We need the sliding member that sets the shank length of a walking exoskeleton, over 110 mm. There are two in each set, so 200 a year.

Measure everything from its lower end. That end is bonded in an ankle block: bore 25.04 mm, 33 mm deep, with a 5 mm cross pin running fore and aft at 8 mm. Above, it slides through a slit clamp, whose 25.1 mm bore is 28 mm long, into a sleeve of 26 mm bore. The clamp's lower face stands at 38 mm at the shortest setting and at 148 mm at the longest, where at least 50 mm must remain inside. An M5 key screw enters from the front, 13 mm above that face; it must stop rotation and both ends of travel.

At the shortest setting there is 212 mm of free height, of which a guide liner on the top end takes 8 mm. The liner's spigot is 18.8 mm across.

Bending reaches 111 N m fore and aft. Therapists reset the length several times a day and must be able to read it.

Both bores call for a 25 mm round. Drawn 7075 tube comes near that, but stock may be some 0.08 mm oversize and then would not enter the 25.04 mm bore. So the outside is ground from slightly larger tube to between 24.97 and 25.00 mm, measured over the anodising. A 3 mm wall leaves a 19 mm bore for the liner.

Length is 203 mm. At the longest setting 203 - 148 = 55 mm stays inside clamp and sleeve, and at the shortest the liner ends 1 mm below the limit.

The key slot is milled through the front wall only, 5.2 mm wide for the 5 mm screw. Its end centres lie at 51 and 161 mm, so the slot itself gives the 110 mm of travel and both stops. It cuts into the most stressed side: about 819 mm³ of section modulus remains, and 111 N m gives 136 MPa, well under the alloy's yield near 500 MPa.

Twelve marks, 10 mm apart and 0.4 mm deep, are cut on both flanks from 38 to 148 mm. They are read at the clamp's lower face. A 5 mm hole takes the cross pin, and anodising resists the sliding wear.

The model, in FreeCAD:

```python
"""Shank tube."""

import FreeCAD as App
import Part
from FreeCAD import Vector

BOTH = (-1, 1)
RANGE = dict(shank=(370, 480))
TUBE_D = 25
TUBE_WALL = 3
SEAT_PIN = 8
KEY_SLOT, TICK_PITCH, TICK_W, TICK_DEPTH = 5.2, 10, 1.5, 0.4
SHANK_KEY_Z = -249
SHANK_TUBE = 203
SHANK_TUBE_Z = 70
SHANK_KEY = SHANK_KEY_Z - SHANK_TUBE_Z


def slot(low, high, width):
    """The face of an upright slot in the YZ plane, between the centres of its ends."""
    r = width / 2
    return Part.Face(Part.Wire([
        Part.LineSegment(Vector(0, r, low), Vector(0, r, high)).toShape(),
        Part.Arc(Vector(0, r, high), Vector(0, 0, high + r), Vector(0, -r, high)).toShape(),
        Part.LineSegment(Vector(0, -r, high), Vector(0, -r, low)).toShape(),
        Part.Arc(Vector(0, -r, low), Vector(0, 0, low - r), Vector(0, r, low)).toShape(),
    ]))


def make_shank_tube():
    r = TUBE_D / 2
    tube = Part.makeCylinder(r, SHANK_TUBE).cut(
        Part.makeCylinder(r - TUBE_WALL, SHANK_TUBE + 2, Vector(0, 0, -1)))

    low, high = [SHANK_KEY + v for v in RANGE["shank"]]
    cuts = [slot(low, high, KEY_SLOT).extrude(Vector(TUBE_D, 0, 0))]

    depth = r + TICK_DEPTH
    for s in BOTH:
        y = r - TICK_DEPTH if s > 0 else -TUBE_D
        for z in range(38, 150, TICK_PITCH):
            cuts.append(Part.makeBox(16, depth, TICK_W, Vector(-8, y, z - TICK_W / 2)))

    cuts.append(Part.makeCylinder(5 / 2, TUBE_D + 2, Vector(-r - 1, 0, SEAT_PIN), Vector(1, 0, 0)))
    return tube.cut(cuts)


result = make_shank_tube()
Part.show(result)
```
